An encoder chip reads the angle of a stepper's shaft from a small magnet at its rear end. This part carries the magnet. Measure rearward from the rear bearing's inner ring.

- Shaft: 5.005 mm stainless steel, ending at 6.5 mm.
- Magnet: 6 mm across, 2.5 mm long, magnetised across its diameter. It has to run true with the shaft.
- Chip: its face is at 10.2 mm, and it wants about 1 mm of air to the magnet.
- The part passes a 10 mm hole in the end cap, and may touch only the bearing's inner ring, 8.5 mm across.
- 1,000 rpm, either way; the motor gets warm. If the part slips, the position is lost.
- 2,000 a year.

Steel round the magnet would draw its field away from the chip, so the part is aluminium 6061, turned from bar. Bore and magnet pocket are cut in one chucking, which makes the magnet run true with the shaft.

The bore is 4.98 mm, 0.025 mm tight on the shaft. Aluminium grows more than steel when warm, but over 60 K that costs only about 0.002 mm of grip. No screw is needed, and nothing unbalances it.

Pressed on until it meets the bearing's inner ring, the cup sets the magnet's distance by its own length. It is 8.6 mm long with a pocket 2 mm deep, so the magnet rests on a step at 6.6 mm, just clear of the shaft's end. The magnet's face comes to 9.1 mm and leaves 1.1 mm to the chip. The pocket is 6.04 mm wide, which leaves a film for adhesive. At 8 mm outside, the cup stays on the inner ring and clears the cap's hole by 1 mm all round.

CAD program (build123d, mm):

```python
"""Magnet cup. It is pressed on the shaft up to the rear bearing's inner ring, and centres the encoder's magnet."""

from build123d import *

EDGE = 0.3
FRONT_CAP_L, STACK_L, REAR_CAP_L = 8, 30, 10
MOTOR_L = FRONT_CAP_L + STACK_L + REAR_CAP_L
SHEET = 0.5
SHAFT_REAR = 3
SEAT_OVERRUN = 3
CORE_SHEETS = 12
MAGNET_L = 1.5
CORE_L = CORE_SHEETS * SHEET
ROTOR_L = 4 * CORE_L + 2 * MAGNET_L
BEARING_W = 5
MAGNET_CUP_D, MAGNET_CUP_BORE, MAGNET_POCKET_D, MAGNET_POCKET_DEPTH, MAGNET_GAP = 8, 4.98, 6.04, 2, 0.1
STACK_AT = -FRONT_CAP_L - STACK_L
ROTOR_AT = STACK_AT + (STACK_L - ROTOR_L) / 2
REAR_BEARING_AT = ROTOR_AT - SEAT_OVERRUN - BEARING_W
SHAFT_AT = -MOTOR_L - SHAFT_REAR
MAGNET_CUP_L = REAR_BEARING_AT - SHAFT_AT + MAGNET_GAP + MAGNET_POCKET_DEPTH
UP = (Align.CENTER, Align.CENTER, Align.MIN)

with BuildPart() as cup:
    Cylinder(MAGNET_CUP_D / 2, MAGNET_CUP_L, align=UP)
    with Locations((0, 0, MAGNET_CUP_L)):
        CounterBoreHole(MAGNET_CUP_BORE / 2, MAGNET_POCKET_D / 2, MAGNET_POCKET_DEPTH)
    rims = cup.edges().group_by(Axis.Z)
    chamfer(rims[0] + rims[-1], EDGE)

result = cup.part
```
